This shaft joins a plastic crown gear to the rotor hub above it, in a small drone with four rotors; 400,000 are needed each year. Heights are from the upper face of the lower bush.

- Bushes: oil-filled bronze, 1.53 mm bore, each with a flange 4 mm across and 0.5 mm thick on the gear's side, from −2.3 to 0 and from 6.2 to 8.5 mm.
- Crown gear: its hub fills 0.5 to 6.0 mm. Its bore will be moulded to suit the shaft.
- Rotor hub: its stem starts at 9.7 mm and takes the shaft up to 13.7 mm. Its bore will also suit.
- The shaft enters from below with its gear already on; the rotor hub is pushed on last, from above, while an anvil holds the shaft's foot through a 2 mm hole under the lower bush.
- That push, or a knock on the rotor, must not load the gear teeth.
- Torque up to 5.5 mN·m, speed up to 8,000 rpm, thrust upward about 0.4 N.

The order of assembly decides the steps. Everything above the gear has to pass a 1.53 mm bush, so the hub's seat is a 1.3 mm stub, whose knurl of 1.4 mm over the crests goes through without touching. The gear's seat, below that bush, can be larger: 1.6 mm.

A 2.4 mm collar, 0.5 mm thick, rests on the lower bush. The gear is pressed down onto it. While the hub is pushed on, the anvil under the shaft's foot must take the force, since the bush sits in a thin plastic cover that would sag. A later knock on the rotor goes through the collar into the bush, and spares the teeth as long as the bush gives way by less than the 0.06 mm of room under their tips.

As drawn, it gives way by more. The ABS cover hangs on two screws, about 9 and 33 mm along the arm from the shaft. As a bar with I = 8.2 mm⁴ and E = 2,300 MPa it sags by 9² × 33² / (3 × 2,300 × 8.2 × 42) = 0.037 mm for each newton, so a knock of less than 2 N reaches the teeth, and one of 10 N would even if the screws held the bar's ends rigid. The need is not met for a knock. The cover must change, not the shaft: it needs ribs from the bush outward and a hold on more sides of the gear, until the hardest knock moves the bush by less than 0.06 mm.

The stub is the weakest section. At 5.5 mN·m its torsion is 16 × 5.5 / (π × 1.3³) = 13 MPa, so wear matters more than strength. I use stainless 420, which can be hardened, and grind the two 1.5 mm journals.

At 400,000 a year the collar is cold headed from wire, which avoids turning the whole shaft down from 2.4 mm bar. The two press seats are knurled to grip the plastic.

The model, in build123d:

```python
"""Rotor shaft, along z with the rotor hub's end up. The upper face of the lower bush, from which the brief counts heights, is at z = 4.2. The knurls on the two press seats are not drawn."""

import math
from functools import cache
from build123d import *

SHAFT_D, SHAFT_ENDS, SHAFT_CHAMFER = 1.5, (1.5, 17.9), 0.2
COLLAR_D, COLLAR_H, GEAR_SEAT_D, GEAR_SEAT_TOP = 2.4, 0.5, 1.6, 9.6  # the crown gear is pressed onto the collar, which rests on the lower bush
STUB_D, STUB_FOOT = 1.3, 14.6  # the hub's seat: its knurl, 1.4 over the crests, passes the upper bush
FLANGE_H = 0.5
LOWER_BUSH_Z, UPPER_BUSH_Z = 3.7, 10.9  # the faces that the flanges lie on
END_FLOAT = 0.2  # all of it upward, so that a push on the hub goes through the collar into the lower bush
COLLAR_Z = LOWER_BUSH_Z + FLANGE_H
CROWN_HUB = (COLLAR_Z + COLLAR_H, UPPER_BUSH_Z - FLANGE_H - END_FLOAT)
ADD = Mode.ADD


def sketch(points):
    """A face through corners (x, y) or (x, y, radius)."""
    if sum(a[0] * b[1] - a[1] * b[0] for a, b in zip(points, [*points[1:], points[0]])) < 0:
        points = points[::-1]
    spots, corners, edges = [Vector(*p[:2]) for p in points], [], []
    for k, (point, spot) in enumerate(zip(points, spots)):
        if len(point) == 2:
            corners.append((spot,))
            continue
        back, ahead = (spots[k - 1] - spot).normalized(), (spots[(k + 1) % len(spots)] - spot).normalized()
        half = math.acos(back.dot(ahead)) / 2
        run = point[2] / math.tan(half)
        corners.append((spot + back * run, spot + (back + ahead).normalized() * (point[2] / math.sin(half) - point[2]), spot + ahead * run))
    for corner, following in zip(corners, corners[1:] + corners[:1]):
        if len(corner) == 3:
            edges.append(Edge.make_three_point_arc(*corner))
        if (corner[-1] - following[0]).length > 1e-6:
            edges.append(Edge.make_line(corner[-1], following[0]))
    return Face(Wire(edges))


def turned(points, mode=ADD):
    return revolve(Plane.XZ * sketch(points), Axis.Z, mode=mode)


def shaft_profile(stock=0):
    """Radius and height of the shaft's corners, with grinding stock on its two journals."""
    (low, high), journal, seat, stub, collar = SHAFT_ENDS, SHAFT_D / 2 + stock, GEAR_SEAT_D / 2, STUB_D / 2, COLLAR_D / 2
    return [(0, low), (SHAFT_D / 2 - SHAFT_CHAMFER, low), (journal, low + SHAFT_CHAMFER + stock), (journal, COLLAR_Z), (collar, COLLAR_Z), (collar, CROWN_HUB[0]), (seat, CROWN_HUB[0]),
            (seat, GEAR_SEAT_TOP - SHAFT_CHAMFER), (journal, GEAR_SEAT_TOP), (journal, STUB_FOOT - SHAFT_CHAMFER), (stub, STUB_FOOT), (stub, high - SHAFT_CHAMFER), (stub - SHAFT_CHAMFER, high), (0, high)]


@cache
def make_rotor_shaft():
    with BuildPart() as part:
        turned(shaft_profile())
    return part.part


result = make_rotor_shaft()
```
